This is the small platform that carries a delta printer's hot end, 300 a year. Datum: the nozzle's axis and the plane of the six joint balls.

The balls sit in three pairs, 120° apart, one of them straight behind the axis. Each pair is 48 mm apart on a line 22 mm from the axis. An M3 screw clamps each ball from outside, and the ball's inner end is 4 mm from its centre. The rods tilt up to 25° sideways.

From below comes the heat sink's collar, 16 mm across and 3.7 mm high, its top 1.4 mm below the datum. A plate clamps it from underneath with two M3 screws, 14 mm either side of the axis and 3 mm behind it.

On top sits a tube fitting, M8 x 1, 6 mm long. Filament of 2.85 mm passes through and must not catch. Feeding pulls fitting and collar apart with 50 N. Keep it light: it moves constantly.

Light, stiff and threaded from several sides: that points to 6061, milled and anodised.

The body is a 10 mm thick plate with three arms and the metal between them cut away. Each arm ends in two cones that narrow from about 10 to 5 mm, so the tilting rod ends have room beside them. An M3 thread 7.5 mm deep runs into each tip.

The collar's seat is 3.6 mm deep from the underside, so the 3.7 mm collar stands 0.1 mm proud. The plate below then clamps the collar, not the effector, and no play is left in the hot end.

A 17 mm boss rises to 13 mm above the balls and gives the fitting its thread. Under it a 60° funnel, 6.8 mm wide at the top, leads the filament into a 3.2 mm bore. The 50 N passes from this thread through the body to the two M3 threads in its underside, which hold the clamping plate.

The model, in build123d:

```python
"""Effector."""

from math import cos, radians, sin, tan
from build123d import *

TOWER_TURN = {"A": 120, "B": 240, "C": 0}  # front left, front right, rear
SIDE_TURN = (0, 120, 240)  # the arms: rear, front left, front right
HORN_X, HORN_TIP_R, HORN_THREAD = 20, 2.5, 7.5
EFFECTOR_R, EFFECTOR_T, EFFECTOR_NOTCH_R, HORN_ANGLE = 22, 10, 3, 30
ARM_X = HORN_X - (EFFECTOR_T / 2 - HORN_TIP_R) / tan(radians(HORN_ANGLE))
BOSS_D, BOSS_TOP, BOSS_FOOT_D = 17, 13, 23
BOSS_FLARE = (BOSS_FOOT_D - BOSS_D) / 2 / tan(radians(HORN_ANGLE))
FILAMENT_BORE = 3.2
FITTING_THREAD = 6
FITTING_HOLE = FITTING_THREAD + 3
LEAD_IN_ANGLE = 60
FUNNEL_D = 6.8
NECK_D = 16
NECK_COLLAR = 3.7
NECK_NIP = 0.1
MOUNT_TOP = -EFFECTOR_T / 2 - NECK_NIP
SINK_TOP = MOUNT_TOP + NECK_COLLAR
MOUNT_SCREW = (14, 3)
MOUNT_THREAD = 8
UP, DOWN = (Align.CENTER, Align.CENTER, Align.MIN), (Align.CENTER, Align.CENTER, Align.MAX)


def at(origin, z, x=None):
    """A place whose own z axis points along z."""
    return Location(Plane(origin=origin, x_dir=x, z_dir=z))


def turned(point, angle, about=(0, 0)):
    x, y, a = point[0] - about[0], point[1] - about[1], radians(angle)
    return about[0] + x * cos(a) - y * sin(a), about[1] + x * sin(a) + y * cos(a)


def rounded(points):
    """A face through corners (x, y) or (x, y, radius)."""
    with BuildSketch() as shape:
        with BuildLine():
            Polyline(*[p[:2] for p in points], close=True)
        make_face()
        for x, y, r in (p for p in points if len(p) > 2):
            fillet(shape.vertices().sort_by_distance((x, y, 0))[0], r)
    face = shape.face()
    return face if face.normal_at().Z > 0 else -face


EFFECTOR_HORNS = [Rot(0, 0, a) * at((s * HORN_X, EFFECTOR_R, 0), (s, 0, 0), (0, 1, 0)) for a in TOWER_TURN.values() for s in (-1, 1)]
MOUNT_SCREWS = [(s * MOUNT_SCREW[0], MOUNT_SCREW[1]) for s in (-1, 1)]


def effector_outline(tip):
    notch = ARM_X * tan(radians(30))
    return rounded([(*turned(p, a), *p[2:]) for a in SIDE_TURN for p in ((ARM_X, notch, EFFECTOR_NOTCH_R), (ARM_X, tip), (-ARM_X, tip))])


outline = effector_outline(EFFECTOR_R)
with BuildPart() as effector:
    extrude(outline, amount=EFFECTOR_T / 2, both=True)
    with Locations(*[Rot(0, 0, a) * Pos(0, EFFECTOR_R) for a in SIDE_TURN]):  # each arm ends round, about its balls' axis
        Cylinder(EFFECTOR_T / 2, 2 * ARM_X, arc_size=180, rotation=(0, 90, 0), align=(Align.CENTER, Align.MIN, Align.CENTER))
    with Locations(*EFFECTOR_HORNS):
        Cone(EFFECTOR_T / 2 - 0.05, HORN_TIP_R, HORN_X - ARM_X, align=DOWN)
        Hole(1.5, HORN_THREAD)
    Cylinder(BOSS_D / 2, BOSS_TOP, align=UP)
    with Locations((0, 0, EFFECTOR_T / 2)):
        Cone(BOSS_FOOT_D / 2, BOSS_D / 2, BOSS_FLARE, align=UP)
    with Locations((0, 0, SINK_TOP)):  # the seat of the sink's collar
        Cylinder(NECK_D / 2, EFFECTOR_T, align=DOWN, mode=Mode.SUBTRACT)
    with Locations((0, 0, BOSS_TOP)):
        Hole(4, FITTING_HOLE)  # M8 x 1
    with Locations((0, 0, BOSS_TOP - FITTING_HOLE)):
        CounterSinkHole(FILAMENT_BORE / 2, FUNNEL_D / 2, EFFECTOR_T, LEAD_IN_ANGLE)
    with Locations(*[at((x, y, -EFFECTOR_T / 2), (0, 0, -1)) for x, y in MOUNT_SCREWS]):
        Hole(1.5, MOUNT_THREAD)

result = effector.part
```
